The free-running rear wheels of an indoor tow tractor need a tyre that is quiet, leaves no marks on concrete and never creeps on its hub. The iron hub is 50 mm wide and 145 mm across; on each side its rim steps down to 132 mm over the outer 3 mm, and the axle runs 80 mm above the floor. Each wheel carries up to 1200 N with a person standing on the tractor, at 0.8 m/s and 5 to 40 °C, and 300 are needed a year.

TPU wears well on concrete, runs quietly and can be moulded straight onto the hub, so there is no separate tyre to press on. The hub is blasted and primed first, and forms the inner wall of the mould.

The axle height asks for an outside diameter of 160 mm, which leaves a layer 7.5 mm thick over the rim. The tread fills the rim's steps with a lip on each side, 3 mm wide and reaching down to 132 mm. The lips hold the tread sideways even if the bond starts to fail at an edge.

The tread is as wide as the hub, 50 mm, so that the full rim carries the load. Its outer edges are rounded to 4 mm, as a sharp edge would tear first when the wheel scrubs in a tight turn.

The model, in FreeCAD:

```python
"""Rear tread."""

import FreeCAD as App
import Part
from FreeCAD import Vector

REAR_D = 160
REAR_W = 50
TREAD_T, TREAD_R, TREAD_LIP = 7.5, 4, (6.5, 3)  # the tread's lips reach round the rim
REAR_RIM = REAR_D - 2 * TREAD_T


def turned(profile):
    """A solid of revolution about z from (diameter, z) corners."""
    points = [Vector(d / 2, 0, z) for d, z in profile]
    face = Part.Face(Part.makePolygon(points + points[:1]))
    return face.revolve(Vector(0, 0, 0), Vector(0, 0, 1), 360)


def rim(d, width):
    """A hub's outside, with a step on each side for the tread's lips."""
    step, deep = d - 2 * TREAD_LIP[0], TREAD_LIP[1]
    return [(step, 0), (step, deep), (d, deep), (d, width - deep), (step, width - deep), (step, width)]


bore = REAR_RIM
d = REAR_D
width = REAR_W

tyre = turned([*rim(bore, width), (d, width), (d, 0)])
outer_edges = [e for e in tyre.Edges if isinstance(e.Curve, Part.Circle) and abs(e.Curve.Radius - d / 2) < 1e-6]
tyre = tyre.makeFillet(TREAD_R, outer_edges)

result = tyre
Part.show(result)
```
